Six fixed wheels guide and carry a sliding rack in a bakery. Four run inside its channel rails, two under them.
- Channel: 92 mm high inside, with a 5 mm radius in its corners. The wheel must touch only one flange at a time.
- Its flat end faces the channel's web, 2 mm away, and may rub on it to guide the rack.
- It turns on a ball bearing 6204, 47 mm outside and 14 mm wide, fitted from the side away from the web.
- Load: up to 700 N. Speed: 0.18 m/s.
- No grease may drip near the boards, and flour is everywhere.
- 180 a year.

A wheel that rubs on a stainless web without grease should be plastic. Acetal runs dry, takes damp cleaning and turns well from bar, which suits 180 a year better than a mould.

At 88 mm across it leaves 4 mm in the channel, so it rolls on one flange and clears the other. It is 28 mm wide. The edge next to the web has a 5 mm chamfer for the channel's corner radius, which leaves 22 mm of tread. With 700 / 22 = 32 N/mm, the contact pressure is about √(32 x 3200 / (π x 44)) = 27 MPa, which acetal bears.

An 8 mm web stops the bearing on the rail's side. The seat is 0.1 mm tight, more than for steel because acetal yields, and a groove takes a circlip that keeps the bearing in. Tread, seat and groove are turned in one chucking, so they run true.

CAD program (FreeCAD, mm):

```python
"""Wheel."""

import FreeCAD as App
import Part
from FreeCAD import Vector

HUB_BORE = 38
BEARING_D = 47
BEARING_W = 14
WHEEL_GRIP = 0.1
WHEEL_D = 88
WHEEL_W = 28
WHEEL_WEB = 8
WHEEL_CHAMFER = 5
RING_GROOVE = 49.5
RING_SLOT = 1.85


def bearing_bore(depth, seat, grip):
    """A through bore that opens to a bearing's seat at its far end."""
    r = (BEARING_D - grip) / 2
    return [(HUB_BORE / 2, 0), (HUB_BORE / 2, seat), (r, seat), (r, depth - 1), (r + 1, depth)]


WHEEL_TREAD = [(WHEEL_D / 2 - WHEEL_CHAMFER, 0), (WHEEL_D / 2, WHEEL_CHAMFER), (WHEEL_D / 2, WHEEL_W - 1), (WHEEL_D / 2 - 1, WHEEL_W)]
WHEEL_BORE = bearing_bore(WHEEL_W, WHEEL_WEB, WHEEL_GRIP)


def turn(points):
    """Revolves an outline of radius and height about z; it is closed along the axis."""
    ends = [(0, z) for r, z in (points[-1], points[0])]
    outline = [Vector(r, 0, z) for r, z in points + ends]
    half = Part.Face(Part.makePolygon(outline + outline[:1]))
    return half.revolve(Vector(0, 0, 0), Vector(0, 0, 1), 360)


wheel = turn(WHEEL_TREAD).cut(turn(WHEEL_BORE))
groove = Part.makeCylinder(RING_GROOVE / 2, RING_SLOT, Vector(0, 0, WHEEL_WEB + BEARING_W))
wheel = wheel.cut(groove)

result = wheel
Part.show(result)
```
